- In a tug of war a robot is pulled by an M6 eye in its acrylic end wall. This part takes the eye's nut and leads the pull into the deck.
- Datum: the inner corner line between wall and deck, at the robot's middle. Both plates are 3 mm acrylic and may be drilled to suit.
- The eye's axis is 12 above the deck. Its shank is 15 long from the wall's outer face, so it ends 12 inside the inner face. It takes a washer 12 across and 1.6 thick, and a nut 5.2 high.
- Pull: 35 N, level, outward through the wall.
- Two motors lie close to wall and deck on either side and leave 82 free between their cans.
- One a year. A screwdriver must reach every screw from above or from outside.

The pull acts 12 above the deck and would bend a plain acrylic wall, so I want a stiff corner behind it. One piece of 25 × 25 × 3 aluminium angle, sawn and drilled, does that. At 70 long it leaves 6 to the motors' space at each end.

The eye passes through a 6.6 hole, 12 up the wall leg. Wall, angle, washer and nut add up to 3 + 3 + 1.6 + 5.2 = 12.8, within the 15 shank. If the leg took everything alone, it would see 35 × 9 = 315 N·mm at its root, against 70 × 3² / 6 = 105 mm³: 3 MPa.

Three M3 screws go into the deck, at −27, 0 and 27. They sit 17 from the corner, because the shank reaches 12 in and would cover the middle one. Two more hold the wall at ±27, 17 up.

CAD program (FreeCAD, mm):

```python
"""Tow angle. From the datum, x runs inward along the deck, y up the wall and z along the corner."""

import FreeCAD as App
import Part
from FreeCAD import Vector

M3_CLEAR = 3.4
ANGLE_LEG, ANGLE_WALL, ANGLE_GAUGE = 12, 1.5, 7.5  # the gauge runs from the heel to the holes
DECK = 35  # top of the floor plate above the ground
EYE_Z, EYE_HOLE = 47, 6.6  # tow eye for the tug of war: its axis above the ground, and its hole
TOW_LEG, TOW_WALL, TOW_L, TOW_GAUGE = 25, 3, 70, 17  # an aluminium angle behind the eye leads its pull into the floor
TOW_WALL_SCREWS, TOW_FLOOR_SCREWS = (-27, 27), (-27, 0, 27)


def make_angle(length, first, second, leg=ANGLE_LEG, wall=ANGLE_WALL, gauge=ANGLE_GAUGE):
    outline = [(0, 0), (leg, 0), (leg, wall), (wall, wall), (wall, leg), (0, leg), (0, 0)]
    profile = Part.makePolygon([Vector(x, y, -length / 2) for x, y in outline])
    angle = Part.Face(profile).extrude(Vector(0, 0, length))
    holes = [Part.makeCylinder(M3_CLEAR / 2, 2 * wall, Vector(gauge, -wall, z), Vector(0, 1, 0)) for z in first]
    holes += [Part.makeCylinder(M3_CLEAR / 2, 2 * wall, Vector(-wall, gauge, z), Vector(1, 0, 0)) for z in second]
    return angle.cut(holes)


angle = make_angle(TOW_L, TOW_FLOOR_SCREWS, TOW_WALL_SCREWS, TOW_LEG, TOW_WALL, TOW_GAUGE)
eye = Part.makeCylinder(EYE_HOLE / 2, 2 * TOW_WALL, Vector(-TOW_WALL / 2, EYE_Z - DECK, 0), Vector(1, 0, 0))

result = angle.cut(eye)
Part.show(result)
```
